A belt wheel turns on two ball bearings in front of a cast post, and this part fixes them there. It doesn't rotate.

With the post's face as zero and outward positive:
- a 6 mm spacer ring lies against the face, and the bearings (bore 25, each 12 wide) fill 6 to 30;
- the post is bored 25 mm, to -36;
- an M12 bolt comes from behind on the same axis, its tip at -12.5;
- the belt pulls sideways with 3,100 N at 18, steadily in one direction.

The inner rings and the spacer must be clamped firmly against the post by that one bolt. Dry cabinet with seasoning dust. We build 300 drives a year, with one of these in each.

The bolt pulls from behind, so the part is a pin with a head. The head, 31 across and 5 thick, presses on the outer bearing's inner ring and clamps the whole stack to the post.

The shank is 24.98 across, a sliding fit in both bearings and post. It is 61 long, so it reaches 31 mm into the bore and stops 5 mm short of the floor. The bolt therefore tightens the bearings and not the pin's end.

The thread is 24 deep and meets 18.5 mm of the bolt. The drilled hole ends close to the post's face, where bending is greatest: 3,100 x 18 = 56 N m, or 38 MPa on the hollow section. Plain C45 is ample. It is turned from bar and zinc plated with the seat masked.

The part in build123d (millimetres):

```python
"""Idler axle. Here z = 0 is the underside of the head, 30 mm outside the post's face, and z runs inward, into the post."""

from build123d import *

BOLT = 12
BOLT_CORE = 10.2
THREAD_L = 24
DRILL_L = 30
CHAMFER = 1
SMALL = (25, 47, 12, 32)
SLIP = 0.02
SPACER_D = 31
AXLE_L = 61
AXLE_HEAD = 5


def turned(*profile):
    """A solid of revolution from (diameter, z)."""
    with BuildPart() as part:
        with BuildSketch(Plane.XZ):
            Polygon(*[(d / 2, z) for d, z in profile], align=None)
        revolve(axis=Axis.Z)
    return part.part


def tapped(d, core, thread, drilled):
    """The room of a blind tapped hole, from z = 0 upward."""
    return turned((0, 0), (d, 0), (d, thread), (core, thread), (core, drilled), (0, drilled + 0.18 * core))


d = SMALL[0] - SLIP
with BuildPart() as part:
    add(turned((0, -AXLE_HEAD), (SPACER_D, -AXLE_HEAD), (SPACER_D, 0), (d, 0), (d, AXLE_L - CHAMFER), (d - 2 * CHAMFER, AXLE_L), (0, AXLE_L)))
    with Locations(Location((0, 0, AXLE_L), (180, 0, 0))):
        add(tapped(BOLT, BOLT_CORE, THREAD_L, DRILL_L), mode=Mode.SUBTRACT)

result = part.part
```
